Cover on the left flank of a drone's canopy, over an arm's root and a satellite receiver.

- Datum: aircraft centre, x to the left as seen from the front, y to the tail, z above ground, mm.
- Arm axis through (175, 0, 368), rising 4° outward. A collar with an M40 thread is put in through the cover, and the shell may lie 1 off in any direction.
- A ring 59 outside, 44 inside and 3 thick is bonded to the cover's outer face, square to the arm, with its outer side at the arm's origin.
- Receiver: upright, 20 across, at x 145, top at z 436. It must see the sky by radio.
- Canopy flank: curved, about x 133, with an opening 52 wide up to z 406. Elastic sealant joins the two, 1 thick.
- Floor: top at z 336, with a 3 mm soft gasket that seals at 2. M3 screws come up at (143, ±44) and (167, ±30).
- Rain, sun; 100 a year.

A satellite receiver stands inside, so metal and carbon are ruled out. Sintered PA12 lets the signal through and needs no mould; paint protects it from the sun.

The walls are about 2.3 mm thick. Round the arm they thin to 2 mm and form a fairing with a flat face, square to the arm and 3 mm inboard of its origin, where the ring is bonded. The 44 mm hole leaves 2 mm round the collar's thread, more than the 1 mm that the shell may be off.

Toward the canopy the cowl follows the flank at a distance of 1 mm, the thickness of the sealant. A 1.5 mm flange along this edge gives the bond a broad band instead of a bare wall edge.

Four 11 mm bosses take threaded inserts in holes 4 mm wide and 8 mm deep. Below each, a 7.2 mm tip reaches 2 mm past the rim down to the floor. The screws pull tip against floor, so the gasket always ends at 2 mm, however hard they are tightened.

CAD program (FreeCAD, mm):

```python
"""Left cowl. Here x runs to the right as seen from the front, against the brief's datum, so the cowl lies at negative x."""

import math
import FreeCAD as App
import Part
from FreeCAD import Vector

ROOT_Z = 368
DIHEDRAL = 4
SIDE_ROOT = 175
WALL, SKIRT, FLOOR_Z, RIM_Z = 2, 325, 334, 338
FLOOR_TOP = FLOOR_Z + WALL
FLANK_DRAFT = 3
EDGE_ROUND = 4
TOOL_Z = 330
DOME = [(-250, 104, 381, 8), (-205, 106, 409, 6.5), (-160, 112, 435, 5.2), (-115, 122, 457, 4.7), (-70, 130, 472, 4.6), (-25, 133, 480, 4.7),
        (20, 133, 481, 4.7), (65, 131, 476, 4.7), (110, 124, 464, 4.7), (155, 114, 445, 5.2), (200, 107, 419, 6), (245, 104, 386, 7)]
SHOULDER_FACE = -3
SHOULDER_TOP = 403
SHOULDER_LEAN = 7
SHOULDER_ROUND = 12
SIDE_HALF = 37
ARM_HOLE = 44
COWL_GAP = 1
RIM_TIP_D = 7.2
COWL_FLANGE, COWL_WAY = 1.5, (102, 98)
COWL = [(-70, 124, 445), (-33, 166, 456), (33, 166, 456), (70, 124, 445)]
INSERT_HOLE = (4, 8)
ARM_AXIS = Vector(math.cos(math.radians(DIHEDRAL)), 0, math.sin(math.radians(DIHEDRAL)))
COWL_SCREWS = [(x, end * y) for x, y in ((143, 44), (167, 30)) for end in (-1, 1)]


def dome(inset):
    rows = []
    for k, (y, half, top, power) in enumerate(DOME):
        before, after = DOME[max(k - 1, 0)], DOME[min(k + 1, len(DOME) - 1)]
        wide, high = [size - inset * math.hypot(1, (after[i] - before[i]) / (after[0] - before[0])) for i, size in ((1, half), (2, top - SKIRT))]
        rim = []
        for i in range(21):
            c, s = math.cos(math.pi * i / 20), math.sin(math.pi * i / 20)
            r = (abs(c) ** power + abs(s) ** power) ** (-1 / power)
            z = SKIRT + high * s * r
            rim.append(Vector(c * r * (wide + (SHOULDER_TOP - z) * math.tan(math.radians(FLANK_DRAFT))), y, z))
        curve = Part.BSplineCurve()
        curve.interpolate(Points=rim, Parameters=[float(i) for i in range(21)])
        rows.append(Part.Wire([curve.toShape(), Part.LineSegment(rim[-1], rim[0]).toShape()]))
    return Part.makeLoft(rows, True, False, False, 8)


def shoulder(inset, left, right):
    """The fairing over an arm socket, in the plan of its arm; its face is square to the arm."""
    flare = SHOULDER_LEAN * (RIM_Z - TOOL_Z) / (SHOULDER_TOP - RIM_Z)
    points = [Vector(5, y, z) for y, z in (
        (inset - right - flare, TOOL_Z), (left + flare - inset, TOOL_Z), (left - SHOULDER_LEAN - inset, SHOULDER_TOP - inset),
        (inset + SHOULDER_LEAN - right, SHOULDER_TOP - inset))]
    body = Part.Face(Part.makePolygon(points + points[:1])).extrude(Vector(-113, 0, 0))
    top_edges = [e for e in body.Edges if e.BoundBox.XLength > 100 and e.CenterOfMass.z > SHOULDER_TOP - inset - 1]
    body = body.makeFillet(SHOULDER_ROUND - inset, top_edges)
    body = body.cut(Part.makeCylinder(200, 100, Vector(0, 0, ROOT_Z) + ARM_AXIS * (SHOULDER_FACE - inset), ARM_AXIS))
    face = max(body.Faces, key=lambda f: f.CenterOfMass.x)
    return body.makeFillet(EDGE_ROUND - inset, [e for e in face.Edges if e.CenterOfMass.z > TOOL_Z + 1])


def cowl_row(points, inset, radius):
    """A convex outline moved in by inset, with its two highest corners rounded."""
    ways = [(q - p).normalize() for p, q in zip(points, points[1:] + points[:1])]
    corners = []
    for i, point in enumerate(points):
        a, b = ways[i - 1], ways[i]
        inward = (b - a) * (1 / a.cross(b).Length)
        p = point + inward * inset
        if i in (3, 4):
            reach = radius * math.tan(a.getAngle(b) / 2)
            centre = p + inward * radius
            middle = centre + (p - centre).normalize() * radius
            corners.append((p - a * reach, middle, p + b * reach))
        else:
            corners.append((p,))
    edges = []
    for corner, following in zip(corners, corners[1:] + corners[:1]):
        if len(corner) == 3:
            edges.append(Part.Arc(*corner).toShape())
        edges.append(Part.LineSegment(corner[-1], following[0]).toShape())
    return Part.Wire(edges)


def cowl_skin(inset):
    rows = []
    for y, flank, peak in COWL:
        points = [Vector(x, y - math.copysign(inset / 2, y), z) for x, z in (
            (flank - 62, SKIRT), (flank, SKIRT), (flank - 2, 402), (flank - 6, peak - 13), (flank - 29, peak + 2), (flank - 62, peak - 22))]
        rows.append(cowl_row(points, inset * 1.15, 7 - inset))
    body = Part.makeLoft(rows, True, True)
    return body.fuse(shoulder(inset, SIDE_HALF, SIDE_HALF).translated(Vector(SIDE_ROOT, 0, 0))).removeSplitter()


def above_rim():
    return Part.makeBox(400, 600, 200, Vector(-200, -300, RIM_Z))


def cowl_land(blank):
    """The band along the cowl's edge in which it is bonded to the canopy."""
    way = Part.makeBox(200, COWL_WAY[0], 2 * COWL_WAY[1], Vector(0, -COWL_WAY[0] / 2, RIM_Z - COWL_WAY[1]))
    way = way.makeFillet(10, [e for e in way.Edges if e.BoundBox.XLength > 199])
    return blank.cut(way)


def make_right_cowl():
    blank = cowl_skin(0).common(above_rim())
    flange = cowl_land(blank).common(dome(-COWL_GAP - COWL_FLANGE))
    cowl = blank.cut(cowl_skin(WALL).cut(flange))  # leaves a flange for the bond
    cowl = cowl.cut(dome(-COWL_GAP))
    cowl = cowl.cut(Part.makeCylinder(ARM_HOLE / 2, 20, Vector(SIDE_ROOT, 0, ROOT_Z) - ARM_AXIS * 10, ARM_AXIS))
    bosses, holes = [], []
    for x, y in COWL_SCREWS:
        bosses.append(Part.makeCylinder(RIM_TIP_D / 2, RIM_Z - FLOOR_TOP, Vector(x, y, FLOOR_TOP)))
        bosses.append(Part.makeCylinder(5.5, 8, Vector(x, y, RIM_Z)))
        holes.append(Part.makeCylinder(INSERT_HOLE[0] / 2, INSERT_HOLE[1], Vector(x, y, FLOOR_TOP)))
    for x, y in COWL_SCREWS[2:]:  # fills the corners behind the outer bosses
        bosses.append(Part.makeBox(3, 3, 8, Vector(x + 3.5 - 1.5, y + math.copysign(3.5, y) - 1.5, RIM_Z)))
    return cowl.multiFuse(bosses).cut(holes).removeSplitter()


piece = make_right_cowl()

result = piece.mirror(Vector(0, 0, 0), Vector(1, 0, 0))
Part.show(result)
```
